- One of two side plates of a foot pedal that works a jack's pump. They stand upright with their outer faces 54 mm apart, between fixed lugs 56 mm apart.
- Datum: the pivot axis, x towards the jack's column, z up, pedal raised.
- Pivot pin 16 mm at (0, 0); pin of the pump's roller 12 mm at (-25, 24).
- Pedal arm, 6 x 25 mm, lies on the inner face from x = -38 outward, its middle at z = 33 and rising 3 degrees.
- A flat plate ties the two tops together from x = -56 to 4, its underside at z = 50.
- The column is a tube of 114.3 mm, its axis at x = 80. The raised pedal must come to rest against it; it swings 55 degrees down.
- Load: 1.3 kN up at the roller pin, with 200 N of foot load on the arm.
- 3,000 a year.

All the interfaces lie in one plane, so this is a flat profile, laser cut from 5 mm mild steel, then welded to the arm and tie plate and painted. Bearing pressure at the roller pin is 1,300 / (12 x 5) = 22 MPa. Both pin holes are reamed after welding, so that the two plates line up.

The pivot sits in a round ear of 18 mm radius, which leaves 10 mm of metal round the hole. Tangents blend it into the body.

The upper corner towards the column is the stop. Its upright edge, from z = 28 to 46, is at x = 27.3, where the plate's inner edge just meets the tube: 80 - √(57.15² - 22²). Pressing the pedal swings this heel away from the tube.

The top edge is straight at z = 50 for the tie plate. The outer end reaches x = -56, so the arm overlaps it by 18 mm for its welds.

The part in OpenSCAD (millimetres):

```openscad
/*
Pedal cheek, drawn flat about its pivot: y here is the brief's z, and z = 0 is the middle of the thickness.
Its heel meets the column's tube when the pedal is up.
*/

$fn = 96;

TANK_D = 114.3;
PEDAL_X = -80;
ROLLER_AT = [-25, 24];
ROLLER_PIN_D = 12;
INNER = 54;
PIN_D = 16;
CHEEK_T = 5;
CHEEK_EAR = 18;
HEEL_Z = [28, 46];
BRIDGE_Z = 50;
BRIDGE_SPAN = [-56, 4];
PEDAL_ARM_AT = [-38, 33];
PEDAL_ARM_H = 25;

heel = -sqrt(pow(TANK_D / 2, 2) - pow(INNER / 2 - CHEEK_T, 2)) - PEDAL_X;
front = BRIDGE_SPAN[0];
back = BRIDGE_SPAN[1];
chin = [front, PEDAL_ARM_AT[1] - PEDAL_ARM_H / 2];

module cheek() {
    linear_extrude(height = CHEEK_T, center = true)
        difference() {
            hull() {
                circle(r = CHEEK_EAR);
                polygon([
                    chin,
                    [heel, HEEL_Z[0]],
                    [heel, HEEL_Z[1]],
                    [back, BRIDGE_Z],
                    [front, BRIDGE_Z]
                ]);
            }
            circle(d = PIN_D);
            translate(ROLLER_AT)
                circle(d = ROLLER_PIN_D);
        }
}

cheek();
```
